- First reduction gear in a toy car's axle, running on a fixed 2 mm steel pin.
- Datum: 0.1 mm off the motor-side plate; the far plate is at 16.7 mm.
- Driven by a 10-tooth brass pinion, module 0.5, shifted outward by 0.3 module, at 0.3 to 4.8 mm, centres 10.5 mm apart.
- Drives a 34-tooth acetal wheel, shifted inward by 0.3 module, at 4.7 to 7.7 mm, centres 11.5 mm apart.
- The 5 mm axle shaft runs parallel, 11.5 mm away. A gear on it, 18.7 mm over its teeth, fills 9.4 to 15.6 mm.
- 35 mN m at peak, 4,400 rpm unloaded; greased once for life.
- 200,000 a year.

The centre distances set the teeth: 32 on the wheel and 12 on its pinion, at module 0.5. The wheel's tips then pass the axle shaft by 0.65 mm.

Both toothings are moulded as one piece, so nothing has to be pressed together. Nylon suits both partners, brass on one side and acetal on the other, and runs quietly at this speed. The small pinion is shifted outward by 0.3 module to thicken its roots, and the wheel inward by as much.

Beyond the pinion the hub has to slip past the axle's big gear. It is only 3.5 mm across there, which leaves 0.4 mm to the teeth. The hub runs on to the far plate with 0.4 mm of end float in all. The bore is a straight 2.12 mm, as a taper would let the gear tilt. A 0.8 mm step in the hub's end at the wheel keeps the gate's scar off the plate.

The part in CadQuery (millimetres):

```python
"""First gear. z runs along its pin, away from the motor; the brief's datum lies at z = 6.1."""

import math
import cadquery as cq

MODULE, PRESSURE, BACKLASH = 0.5, math.radians(20), 0.06
FIRST = (32, 12)
SHIFT = 0.3  # plus on pinions, minus on wheels
GEAR_IN = 6.2
GEAR_OUT = 22.6
GEAR_PIN = 2
GEAR_PLAY, GATE_STEP = 0.12, 0.8  # of a moulded bore on a steel pin or shaft, and at the end of a gear's hub
GEAR_HUB, SLIM_HUB = (3.95, 3.75), (3.5, 3.32)  # at root and end; the slim one passes the output gear's teeth
FIRST_Y = (7, 10, 14.2)


def polar(radius, degrees):
    return radius * math.cos(math.radians(degrees)), radius * math.sin(math.radians(degrees))


def tip_diameter(teeth, shift):
    """Pinions are topped, so that their teeth keep a land."""
    return MODULE * (teeth + 2 + 2 * shift - 0.6 * max(shift, 0))


def toothed(teeth, shift, z0, z1):
    """Involute teeth of 20 degrees, one of them on +x."""
    pitch = MODULE * teeth / 2
    base, tip, root = pitch * math.cos(PRESSURE), tip_diameter(teeth, shift) / 2, pitch - MODULE * (1.25 - shift)
    thick = MODULE * (math.pi / 2 + 2 * shift * math.tan(PRESSURE)) - BACKLASH

    def half(r):
        roll = math.acos(min(base / r, 1))
        return math.degrees(thick / 2 / pitch + math.tan(PRESSURE) - PRESSURE - math.tan(roll) + roll)

    middle, step = (base + tip) / 2, 360 / teeth
    profile = cq.Workplane("XY", origin=(0, 0, z0)).moveTo(*polar(root, half(base) - step))
    for k in range(teeth):
        mid = k * step
        profile = (
            profile.lineTo(*polar(root, mid - half(base)))
            .lineTo(*polar(base, mid - half(base)))
            .threePointArc(polar(middle, mid - half(middle)), polar(tip, mid - half(tip)))
            .lineTo(*polar(tip, mid + half(tip)))
            .threePointArc(polar(middle, mid + half(middle)), polar(base, mid + half(base)))
            .lineTo(*polar(root, mid + half(base)))
        )
    return profile.close().extrude(z1 - z0)


def hub(start, end, diameters):
    """A cone about z, from its root at start to its end."""
    way = cq.Vector(0, 0, math.copysign(1, end - start))
    return cq.Workplane(
        obj=cq.Solid.makeCone(diameters[0] / 2, diameters[1] / 2, abs(end - start), cq.Vector(0, 0, start), way)
    )


teeth = FIRST
faces = FIRST_Y
rim = MODULE * teeth[0] / 2 - 2.2

recess = (
    cq.Workplane("XZ")
    .polyline([(3.4, faces[0]), (3.5, faces[0] + 1.3), (rim - 0.1, faces[0] + 1.3), (rim, faces[0])])
    .close()
    .revolve(360, (0, 0, 0), (0, 1, 0))
)

# Straight, so that the gear keeps its centre distance
bore = cq.Workplane("XY", origin=(0, 0, GEAR_IN)).circle((GEAR_PIN + GEAR_PLAY) / 2).extrude(GEAR_OUT - GEAR_IN)

# a step in the hub's second end keeps the gate's scar off the housing
gate = cq.Workplane("XY", origin=(0.4, 0, GEAR_IN)).box(2.6, 6, GATE_STEP, centered=(False, True, False))

result = (
    toothed(teeth[0], -SHIFT, faces[0], faces[1])
    .cut(recess)
    .union(toothed(teeth[1], SHIFT, faces[1], faces[2]))
    .union(hub(faces[0], GEAR_IN, GEAR_HUB))
    .union(hub(faces[2], GEAR_OUT, SLIM_HUB))
    .cut(bore)
    .cut(gate)
)
```
